- Carries a welding robot's base joint on its foot and takes in the supply cable; 200 a year.
- Datum: centre of the underside, which stands on an insulating sheet. x points to the supply socket.
- Below: four M8 screws on a 132 mm circle at 45° to x, in insulating bushes with a 10 mm sleeve and a 16 mm collar. Two 6 mm ceramic dowels stand 4 mm up at y = ±53, with ±0.04 mm scatter.
- Above: the joint's spigot, 89.96 mm across and 15 deep, enters from a rim at z = 54. It has 16 radial M4 threads 7.5 mm below the rim, the first on x, and a 3 mm index pin, 1.2 proud, at −11.25° and 4 down. At the joint's zero, a dot on its housing lines up with a 2 mm dot on the outside of the socket, at −101.25° and 7.5 below the rim.
- Side: an M20×1.5 panel socket at z = 24, seated 54 mm out. Its wires go up the middle.
- Peak moment 155 N m. Dust and spatter.

This is a hollow body with a wide foot, a round socket and a side entry. Milling it from a block would turn most of the block into chips, so it is sand cast in A356 round one core, and only the mating faces are machined.

Strength isn't the issue. The ring round the spigot is 100 mm outside and 90 inside, and 155 N m gives under 10 MPa there, even across the screw holes. Body walls of 5 to 6 mm are set by casting.

The foot is 120 mm square and 8 thick. Eight drafted ribs, a pair beside each M8 screw, carry the load from the ring down to the screws and leave room for a driver. The screw holes are 10.1 mm, so the bushes keep steel off the casting.

One dowel enters a 6.02 mm hole and the other a slot 6.04 wide that points at the first, which absorbs the scatter. A 30 mm wide pad gives the supply socket a flat seat and at least 7.5 mm of thread.

CAD program (CadQuery, mm):

```python
"""Pedestal."""

import math
import cadquery as cq

LEAD_IN = 0.5
PLAY = 0.04  # the slot is so much wider than its dowel
DOWEL_DEPTH = 5
DOWEL_SLIP = 0.02
CLEARANCE = 4.5
COUNTERSINK = 9.5
POINT = 0.3  # diameters that a drill's point is long
REAMER_ROOM = 0.6  # a blind reamed hole is drilled so much deeper than its pin goes
OVERCUT = 0.01

# A socket with a ring of radial screws.
PORT_D, PORT_BORE, PORT_DEPTH, PORT_SCREWS = 100, 90, 15, 16
PORT_INDEX = -180 / PORT_SCREWS  # where the index pin lies, between two screws
PORT_MARK = PORT_INDEX - 90
PORT_SHOULDER = 3
INDEX_PIN = (3, 6)
INDEX_SLOT = (3.1, 1, 6)
MARK = (2, 0.3)
DOWEL_SLOT_STRAIGHT = 1
INSULATOR_T = 3
PEDESTAL_H = 54
FLANGE, FLANGE_R, FLANGE_T, FLANGE_CIRCLE, SPOT_D, SPOT_DEPTH = 120, 20, 8, 132, 18, 0.5  # four M8 on PCD 132
PEDESTAL_BODY, PEDESTAL_ROOM = (105, 103), 93
RIB_T, RIB_OFFSET, RIB_FOOT, DRAFT, CAST_FILLET = 4, 12.5, 68, 2, 2
PAD_W, PAD_FACE, SOCKET_Z, SOCKET_THREAD, SOCKET_DEPTH = 30, 55, 24, 20, 11  # M20 x 1.5
BUSH = (10, 16, 2)
FOOT_DOWEL = (6, 12)
FOOT_DOWEL_CIRCLE = 106
FOOT_SLOT_W, FOOT_DOWEL_SEAT = FOOT_DOWEL[0] + PLAY, FOOT_DOWEL[1] - DOWEL_DEPTH - INSULATOR_T + 0.5  # one lies in a slot of the pedestal, which points at the other; depth of slot and hole

RING_Z = PEDESTAL_H - PORT_DEPTH
SOCKET_SEAT = PAD_FACE - 1


def polar(r, angle, z=0):
    return (r * math.cos(math.radians(angle)), r * math.sin(math.radians(angle)), z)


def turned(points, origin=(0, 0, 0)):
    """Revolve (radius, height) points about the vertical through the origin."""
    return cq.Workplane("XZ", origin=origin).polyline(points).close().revolve(360, (0, 0, 0), (0, 1, 0))


def radial_hole(points, angle):
    """The room of a hole in the socket's wall, from (distance from the socket's axis, radius) points."""
    return (
        cq.Workplane("XZ", origin=(0, 0, PEDESTAL_H - PORT_DEPTH / 2))
        .polyline(points)
        .close()
        .revolve(360, (0, 0, 0), (1, 0, 0))
        .rotate((0, 0, 0), (0, 0, 1), angle)
    )


def pedestal_casting():
    """Flange, body, ribs and the socket's pad, drafted from the underside."""
    flange = cq.Sketch().rect(FLANGE, FLANGE).vertices().fillet(FLANGE_R)
    body = cq.Solid.makeCone(PEDESTAL_BODY[0] / 2, PEDESTAL_BODY[1] / 2, RING_Z - FLANGE_T, cq.Vector(0, 0, FLANGE_T))
    casting = (
        cq.Workplane("XY")
        .placeSketch(flange)
        .extrude(FLANGE_T, taper=DRAFT)
        .union(cq.Workplane(obj=body))
        .edges(cq.selectors.RadiusNthSelector(-1))
        .fillet(CAST_FILLET)
    )

    start, lean, height = PEDESTAL_ROOM / 2 - 6, math.tan(math.radians(DRAFT / 2)), RING_Z - 1 - FLANGE_T

    def rib_section(side, end, t):
        return [(x, side * RIB_OFFSET + y * t / 2) for x, y in ((start, -1), (end, -1), (end, 1), (start, 1))]

    for side in (-1, 1):
        rib = (
            cq.Workplane("XY", origin=(0, 0, FLANGE_T))
            .polyline(rib_section(side, RIB_FOOT, RIB_T + 2 * lean * height))
            .close()
            .workplane(offset=height)
            .polyline(rib_section(side, PORT_D / 2 - 1, RIB_T))
            .close()
            .loft(ruled=True)
        )
        for angle in range(45, 360, 90):
            casting = casting.union(rib.rotate((0, 0, 0), (0, 0, 1), angle))

    pad = (
        cq.Workplane("XY", origin=((start + PAD_FACE) / 2, 0, FLANGE_T))
        .rect(PAD_FACE - start, PAD_W)
        .extrude(height, taper=DRAFT / 2)
    )
    return casting.union(pad)


part = pedestal_casting().union(cq.Workplane("XY", origin=(0, 0, RING_Z)).circle(PORT_D / 2).extrude(PORT_DEPTH))

# room and socket
throat = PORT_BORE / 2 - PORT_SHOULDER
part = part.cut(turned([
    (0, 0), (PEDESTAL_ROOM / 2, 0), (PEDESTAL_ROOM / 2, RING_Z - 9),
    (throat, RING_Z - 4), (throat, PEDESTAL_H), (0, PEDESTAL_H),
]))
part = part.cut(turned([
    (0, PEDESTAL_H), (PORT_BORE / 2 + LEAD_IN, PEDESTAL_H), (PORT_BORE / 2, PEDESTAL_H - LEAD_IN),
    (PORT_BORE / 2, RING_Z), (0, RING_Z),
]))

# spot face and thread, drawn at the major diameter
seat = cq.Workplane("YZ", origin=(SOCKET_SEAT, 0, SOCKET_Z))
part = part.cut(seat.circle(SOCKET_THREAD / 2 + 3).extrude(3))
part = part.cut(seat.circle(SOCKET_THREAD / 2).extrude(-(SOCKET_DEPTH + OVERCUT)))

# index slot
slot_length = INDEX_PIN[0] + INDEX_SLOT[1]
slot_middle = PORT_BORE / 2 + (INDEX_SLOT[1] - INDEX_PIN[0]) / 2
part = part.cut(
    cq.Workplane("XY", origin=polar(slot_middle, PORT_INDEX, PEDESTAL_H))
    .slot2D(slot_length + INDEX_SLOT[0], INDEX_SLOT[0], PORT_INDEX)
    .extrude(-INDEX_SLOT[2])
)

# flange holes
part = (
    part.copyWorkplane(cq.Workplane("XY", origin=(0, 0, FLANGE_T)))
    .polarArray(FLANGE_CIRCLE / 2, 45, 360, 4)
    .cboreHole(BUSH[0] + 0.1, SPOT_D, SPOT_DEPTH)
)

# countersunk radial holes and the zero mark
outside, inside = PORT_D / 2, PORT_BORE / 2 - 0.5
screw_hole = [
    (outside + OVERCUT, 0), (outside + OVERCUT, COUNTERSINK / 2), (outside, COUNTERSINK / 2),
    (outside - (COUNTERSINK - CLEARANCE) / 2, CLEARANCE / 2), (inside, CLEARANCE / 2), (inside, 0),
]
for k in range(PORT_SCREWS):
    part = part.cut(radial_hole(screw_hole, 360 * k / PORT_SCREWS))
zero_mark = [
    (outside + OVERCUT, 0), (outside + OVERCUT, MARK[0] / 2),
    (outside - MARK[1], MARK[0] / 2), (outside - MARK[1] - POINT * MARK[0], 0),
]
part = part.cut(radial_hole(zero_mark, PORT_MARK))

# dowel hole and slot
dowel_d, dowel_depth = FOOT_DOWEL[0] + DOWEL_SLIP, FOOT_DOWEL_SEAT + REAMER_ROOM
part = part.cut(turned(
    [(0, 0), (dowel_d / 2, 0), (dowel_d / 2, dowel_depth), (0, dowel_depth + POINT * dowel_d)],
    origin=(0, FOOT_DOWEL_CIRCLE / 2, 0),
))
part = part.cut(
    cq.Workplane("XY", origin=(0, -FOOT_DOWEL_CIRCLE / 2, 0))
    .slot2D(DOWEL_SLOT_STRAIGHT + FOOT_SLOT_W, FOOT_SLOT_W, 90)
    .extrude(FOOT_DOWEL_SEAT)
)

result = part
```
